Take the mouth of a robot joint as z = 0, with +z into the joint; the fixed housing starts at z = 0.3. This part carries up to 107 N m from the output bearing to the next link, turning at up to 180° a second. The bearing's inner ring, Ø51, ends at z = −2.5 with ten M4 threads on 42 mm, at every 30° but 0 and 180°, and a 3 mm dowel at 0° that stands out 3.5. Fixed screw heads on a 64 mm circle reach to z = 0.5, and others, 5.5 wide on an 82 mm circle, to z = 6. The bearing's fixed outer ring, Ø70, starts at z = 3.5. A lip seal for an 80 mm shaft lies at z = 0.8 to 4.8. The next link has a collar of 83 mm bore from z = 0 to −9, an 81 × 1 O-ring in its corner, sixteen radial M3 screws at z = −4.7, evenly spaced from 11.25°, and a slot at 0° for a 3 mm pin at z = −4.5. Cables pass the centre in a bush for a 16 mm hole. Make 1,200 a year.

All the main faces are round and must run true to each other, so it is turned, from 7075 for strength in the M3 threads. The seal runs on the bare metal, so wear there is to be tested.

A recess of 51.03 centres it on the bearing, and a 4 mm web takes the ten M4 screws. At peak torque each shares 107 / (10 × 0.021) = 510 N. The dowel only sets the angle, so it gets a radial slot of 3.05 × 4 and doesn't fight the recess. The place at 180° stays blank: at any wrong angle, either the dowel meets solid metal or a screw finds no thread.

The plug is 82.97 across and its wall 9.5 thick, enough for blind threads 6 deep, which keep dirt and water out. A 1.4 mm bevel on its end presses the O-ring into the collar's corner. Behind it an 80 mm skirt, 5.5 long, carries the seal, and the face at z = 0 and the skirt's end each pass the fixed screw heads before them with 0.5 to spare.

CAD program (FreeCAD, mm):

```python
"""Large output flange."""

import math
import FreeCAD as App
import Part
from FreeCAD import Vector


class Size:
    """One size of joint. Its z runs from the output toward the cap, and its side port points along +x."""

    def __init__(self, r, radials, seal, roller, output):
        self.r = r  # radius at mouth and port
        self.radials = radials  # screws round a coupling
        self.seal = seal  # bore of the output seal
        self.roller = roller  # crossed-roller bearing: outside, screw circle, inner ring
        self.output = output  # flange to inner ring: circle, thread

    @property
    def plug(self):
        return 2 * self.r - 9


LARGE = Size(46, radials=16, seal=80, roller=(70, 64, 51), output=(42, 4))
PITCH = {2: 0.4, 2.5: 0.45, 3: 0.5, 4: 0.7, 5: 0.8, 6: 1}
CLEAR = {2: 2.4, 2.5: 2.9, 3: 3.4, 4: 4.5, 5: 5.5, 6: 6.6}
PLAY = 0.03
LEAD_IN = 0.5
BREAK = 0.3
PIN_GRIP = 0.02
DRILL_POINT = 140
RING_W = 9
KEY_PIN, KEY_OUT, KEY_SLOT = (3, 8), 3, (3.05, 6.2)
RADIAL_THREAD, RADIAL_Z = 6, -4.7  # at peak torque each screw of a coupling bears some 160 N
PLUG_BEVEL = 1.4
ROLLER_PILOT = 2.5
OUTPUT_HOLES = 12
DOWEL_SLOT = (4, KEY_SLOT[0])
SKIRT_H = 5.5
FLANGE_WEB = 4
FLANGE_BORE = 16


def polar(r, angle):
    return r * math.cos(math.radians(angle)), r * math.sin(math.radians(angle))


def circle_angles(count, half=False):
    return [(k + 0.5 * half) * 360 / count for k in range(count)]


def on_circle(d, angles):
    return [polar(d / 2, a) for a in angles]


def corners(profile):
    """(radius, z) of a turned profile whose points are (diameter, z) or (diameter, z, chamfer)."""
    points, out = [Vector(p[0] / 2, p[1], 0) for p in profile], []
    for k, (p, given) in enumerate(zip(points, profile)):
        beside = (points[k - 1], points[(k + 1) % len(points)])
        out += [p + (q - p).normalize() * given[2] for q in beside] if len(given) > 2 else [p]
    return [(round(p.x, 4), round(p.y, 4)) for p in out]


def half_section(profile):
    points = [Vector(r, 0, z) for r, z in corners(profile)]
    return Part.Face(Part.makePolygon(points + points[:1]))


def spun(profile):
    return half_section(profile).revolve(Vector(0, 0, 0), Vector(0, 0, 1), 360)


def point_length(d):
    return d / 2 / math.tan(math.radians(DRILL_POINT / 2))


def core_depth(d, depth):
    return depth + 2 * PITCH[d]


def tapped(d, depth):
    """A blind thread with its core hole, from z = 0 downward."""
    core, end = d - PITCH[d], core_depth(d, depth)
    return spun([(0, 0.5), (d, 0.5), (d, -depth), (core, -depth), (core, -end), (0, -end - point_length(core))])


def reamed(d, depth):
    """A blind reamed hole with its pilot hole, from z = 0 downward."""
    pilot = round(d - 0.2, 1)
    return spun([(0, 0.5), (d, 0.5), (d, -depth), (pilot, -depth), (pilot, -depth - 0.6), (0, -depth - 0.6 - point_length(pilot))])


def radial(d, z, angle):
    """A place on a cylinder, with its z pointing outward."""
    turn = App.Placement(Vector(0, 0, 0), App.Rotation(Vector(0, 0, 1), angle))
    return turn * App.Placement(Vector(d / 2, 0, z), App.Rotation(Vector(0, 1, 0), 90))


def coupling_places(s, d):
    """The radial screws of a coupling. Its z = 0 is the collar's end, +z points out of the collar, and the key pin lies on +x."""
    return [radial(d, RADIAL_Z, a) for a in circle_angles(s.radials, half=True)]


def plug_cuts(s):
    """Radial threads and the key pin's hole of a plug."""
    thread = tapped(3, RADIAL_THREAD)
    seat = reamed(KEY_PIN[0] - PIN_GRIP, KEY_PIN[1] - KEY_OUT)
    cuts = [thread.transformed(p.toMatrix()) for p in coupling_places(s, s.plug)]
    return cuts + [seat.transformed(radial(s.plug, -RING_W / 2, 0).toMatrix())]


def output_flange_profile(s):
    """z = 0 is the mouth: a plug for the next collar, and a skirt for the lip seal."""
    plug, front, web = s.plug - PLAY, -RING_W, -ROLLER_PILOT - FLANGE_WEB
    skirt, pocket = max(s.seal - 4, s.roller[0] + 0.8), s.plug - 19
    return [(FLANGE_BORE, web, LEAD_IN), (pocket, web), (pocket, front, BREAK), (plug, front, PLUG_BEVEL), (plug, 0), (s.seal, 0), (s.seal, SKIRT_H, LEAD_IN), (skirt, SKIRT_H),
            (skirt, 0), (s.roller[2] + PLAY, 0, BREAK), (s.roller[2] + PLAY, -ROLLER_PILOT), (FLANGE_BORE, -ROLLER_PILOT, LEAD_IN)]


def output_points(s):
    return on_circle(s.output[0], [a for a in circle_angles(OUTPUT_HOLES) if a % 180])


def output_dowel_point(s):
    return polar(s.output[0] / 2, 0)


def slot(length, width, x, y):
    """A slot along x round (x, y), from z = 0 down through the ring."""
    r, h = width / 2, (length - width) / 2
    a, b = Vector(x - h, y - r, 0), Vector(x + h, y - r, 0)
    c, d = Vector(x + h, y + r, 0), Vector(x - h, y + r, 0)
    outline = Part.Wire([
        Part.LineSegment(a, b).toShape(),
        Part.Arc(b, Vector(x + h + r, y, 0), c).toShape(),
        Part.LineSegment(c, d).toShape(),
        Part.Arc(d, Vector(x - h - r, y, 0), a).toShape(),
    ])
    return Part.Face(outline).extrude(Vector(0, 0, -RING_W))


def make_output_flange(s):
    flange = spun(output_flange_profile(s))
    holes = [Part.makeCylinder(CLEAR[s.output[1]] / 2, RING_W, Vector(x, y, -RING_W)) for x, y in output_points(s)]
    dowel = slot(*DOWEL_SLOT, *output_dowel_point(s))
    return flange.cut(holes + [dowel] + plug_cuts(s))


result = make_output_flange(LARGE)
Part.show(result)
```
